A palletizing robot needs a fixed upright whose front carries two vertical guide tracks, centred 250 mm apart, from 60 to 2,940 mm above the floor, and a rack support held by M8 screws 42.5 mm right of centre. It stands on a base plate at 33 mm and ends under a top plate at 3,033 mm. With the carriage's middle at 2,552 mm the arm bends it forward with 2.9 kN m, and that may lower the tool, 2.5 m from the upright's axis, by 1 mm at most; a crash twists it with 9 kN m. Two 16 mm cables and an air tube run inside, from two connectors (bodies 63 x 33 mm, at 258 and 342 mm on the back) to an exit on the left, 1,332 mm up and 158 mm behind the front; a hand must get in near the top. The wall also holds two M12 limit switches in front, at 577 and 2,627 mm, whose leads run inside too, the cable chain's arm and an earth screw on the left, and a service chock on the back. 100 are needed a year, for dusty halls.

Stiffness decides, not strength. A 250 x 300 x 12.5 hollow section has a second moment of 1.66 × 10⁸ mm⁴, so the tool sinks by 2.9 × 10⁶ × 2,552 / (210,000 × 1.66 × 10⁸) × 2,500 = 0.5 mm. A 200 x 200 x 10 section would let it sink about 2 mm. The crash adds only about 5 MPa of shear, so S355, in which such sections are commonly stocked, is more than enough.

The stock section is sawn to 3,000 mm and needs no long seam welds. It is also the cable duct. Two 76 mm holes at the back pass the connector bodies, whose diagonal is 71 mm. On the left a 52 mm hole lets the cables out. The hand hole above it, at 2,925 mm, measures 120 mm: a man's hand is 85 to 95 mm across the knuckles, so a third 76 mm hole would be at least 9 mm too small. Its cover, 150 mm wide, laps it by 15 mm on each side, and the threads for the cover's screws stay 43 mm clear of its edge.

Covers and brackets screw straight into the 12.5 mm wall, which gives an M8 thread one and a half diameters. Openings are cut with a hole cutter, threads in a jig.

The model, in CadQuery:

```python
"""Column. Stands with its front face on y = 0 and its foot at the top of the base plate."""

import math
import cadquery as cq

LIFT_Z, LIFT_DOWN, LIFT_UP = 1152, 500, 1400  # middle of the carriage, and its working travel from there
SWITCH_LATE = 5
BASE_T = 30
GROUT_T = 3
BASE_TOP = GROUT_T + BASE_T
COLUMN_W, COLUMN_D, COLUMN_WALL, COLUMN_R, COLUMN_L = 250, 300, 12.5, 20, 3000  # section
HATCH_Y, HATCH_Z, HATCH_D = 200, 2925, 120  # hand hole for drawing in the cables
HATCH_COVER_H = 160
HATCH_FOOT = 20
HATCH_SCREW_Y = 55
INLET_Z, INLET_D, INLET_SMALL_D = 300, 76, 26  # connector plate on the back
INLET_SCREWS = (62, 85)
SOCKET_Z = 42
INLET_AIR_X = 48
INLET_EARTH_X = -48
OUTLET_Y, OUTLET_Z, OUTLET_D = 158, 1332, 52  # where the cables leave for the chain
COLUMN_EARTH_AT = (105, 1297)  # y, z of the earth screw
MODULE = 3
PINION_TEETH = 27
RACK_TEETH = 232
PINION_X, PINION_Z = -15, -142  # on the carriage
PINION_R, RACK_L = MODULE * PINION_TEETH / 2, RACK_TEETH * math.pi * MODULE
RACK_SCREW_X = 17
RACK_SCREWS = 18
RACK_TEETH_BELOW = 71
RACK_X, RACK_Z = PINION_X + PINION_R, LIFT_Z + PINION_Z - RACK_TEETH_BELOW * math.pi * MODULE
CHOCK_Z = 1000
CHOCK_SCREW_ZS = (12, 35)
CHOCK_STOW_X = 18
SWITCH_X = 10
SWITCH_D = 12
FLAG_L = 140
CHAIN_FRONT_Y = -27
CHAIN_H = 44
LINK_L = 52
LINK_TURN = 30
CHAIN_REAR_Y = CHAIN_FRONT_Y + LINK_L / math.tan(math.radians(LINK_TURN / 2))
CHAIN_FOOT = 6
CHAIN_ARM_Z0 = 1207
CHAIN_ARM_Z1 = 1362
CHAIN_ARM_SCREW_Y = 42
CHAIN_ARM_EDGE = 25
SIDES = (-1, 1)

# The walls to drill; each plane's normal runs through the thickness of its wall.
LEFT = cq.Workplane("YZ", origin=(-COLUMN_W / 2, 0, 0))  # local y, z
FRONT = cq.Workplane("XZ", origin=(0, COLUMN_WALL, 0))  # local x, z
BACK = cq.Workplane("XZ", origin=(0, COLUMN_D, 0))  # local x, z

CHAIN_ARM_Y = CHAIN_REAR_Y + CHAIN_H / 2 + CHAIN_FOOT
HATCH_SCREW_Z = (HATCH_COVER_H + HATCH_FOOT) / 2
INLET = BACK.center(0, INLET_Z)
HATCH = LEFT.center(HATCH_Y, HATCH_Z)
OUTLET = LEFT.center(OUTLET_Y, OUTLET_Z)
INLET_OPENINGS = INLET.pushPoints([(0, s * SOCKET_Z) for s in SIDES])
INLET_SMALL_OPENINGS = INLET.pushPoints([(x, 0) for x in (INLET_AIR_X, INLET_EARTH_X)])
COLUMN_EARTH = LEFT.center(*COLUMN_EARTH_AT)
INLET_HOLES = INLET.rarray(2 * INLET_SCREWS[0], 2 * INLET_SCREWS[1], 2, 2)
HATCH_HOLES = HATCH.rarray(2 * HATCH_SCREW_Y, 2 * HATCH_SCREW_Z, 2, 2)
CHAIN_ARM_HOLES = LEFT.pushPoints([(CHAIN_ARM_Y + CHAIN_ARM_SCREW_Y, z) for z in (CHAIN_ARM_Z0 + CHAIN_ARM_EDGE, CHAIN_ARM_Z1 - CHAIN_ARM_EDGE)])
SWITCH_HOLES = FRONT.pushPoints([(SWITCH_X, LIFT_Z + s * (travel + SWITCH_LATE + FLAG_L / 2)) for s, travel in zip(SIDES, (LIFT_DOWN, LIFT_UP))])
CHOCK_STOW_THREADS = BACK.pushPoints([(CHOCK_STOW_X, CHOCK_Z + z) for z in CHOCK_SCREW_ZS])
RACK_STRIP_THREADS = FRONT.pushPoints([(RACK_X + RACK_SCREW_X, RACK_Z + k * RACK_L / RACK_SCREWS) for k in range(1, RACK_SCREWS)])

section = cq.Workplane("XY", origin=(0, COLUMN_D / 2, BASE_TOP))
bore = (
    section.rect(COLUMN_W - 2 * COLUMN_WALL, COLUMN_D - 2 * COLUMN_WALL)
    .extrude(COLUMN_L)
    .edges("|Z")
    .fillet(COLUMN_R - COLUMN_WALL)
)
column = (
    cq.Workplane("XY", origin=(0, COLUMN_D / 2, BASE_TOP))
    .rect(COLUMN_W, COLUMN_D)
    .extrude(COLUMN_L)
    .edges("|Z")
    .fillet(COLUMN_R)
    .cut(bore)
)

for places, d in (
    (INLET_OPENINGS, INLET_D),
    (INLET_SMALL_OPENINGS, INLET_SMALL_D),
    (HATCH, HATCH_D),
    (OUTLET, OUTLET_D),
    (INLET_HOLES, 6),
    (COLUMN_EARTH, 6),
    (HATCH_HOLES, 5),
    (CHAIN_ARM_HOLES, 8),
    (RACK_STRIP_THREADS, 8),
    (CHOCK_STOW_THREADS, 8),
    (SWITCH_HOLES, SWITCH_D),
):
    column = column.cut(places.circle(d / 2).extrude(COLUMN_WALL))

result = column
```
